- The plate between the two flanges of a palletizer's lifting mast, an upright column 150 mm square.
- The flanges are S355, 12 mm thick, with inner faces 126 mm apart. They run from the foot flange (height 0) to the mast's top at 2750 mm.
- One flange carries the guide rails, the other the lifting rack.
- When the carriage brakes, up to 16 kN of shear passes from flange to flange between the guide blocks.
- The column also takes a turning torque of up to 860 N m, in a closed cell of web, flanges and a rear cover: 138 x 71 mm between the plates' middles.
- Needed: 30 a year, for dusty, damp halls.

The neighbours fix the length at 2750 mm and the width at 126 mm; only the thickness is mine. At 10 mm, the shear is 16 000 / (126 x 10) = 13 MPa. The torque adds a shear flow of 860 000 / (2 x 138 x 71) = 44 N/mm, or 4 MPa. Both are small for S355.

A thinner web would carry this, but it has long fillet welds along both edges, and a thin strip would buckle as they shrink. The rails need a straight column, so I keep the 10 mm.

It is a plain strip, plasma-cut from 10 mm plate because flat bar is not stocked 126 mm wide, in the same steel as the flanges, so one welding procedure covers its seams with both. I leave it without holes. Nothing has to pass from the front hollow to the rear one, and an opening would break the closed cell that resists twisting.

The model, in FreeCAD:

```python
"""Mast web, lying flat: x runs up the mast from the foot flange at x = 0, and z through the thickness."""

import FreeCAD as App
import Part
from FreeCAD import Vector

FLANGE = 12
WEB = 10
THICK = 20
MAST, MAST_FOOT_Z, MAST_TOP = 150, 1995, 4780
FOOT_TOP = MAST_FOOT_Z + THICK
MAST_FLANGE_T = 15
MAST_Z = FOOT_TOP + MAST_FLANGE_T
MAST_L = MAST_TOP - MAST_Z
MAST_INSIDE = MAST - 2 * FLANGE

web = Part.makeBox(MAST_L, MAST_INSIDE, WEB, Vector(0, -MAST_INSIDE / 2, 0))

result = web
Part.show(result)
```
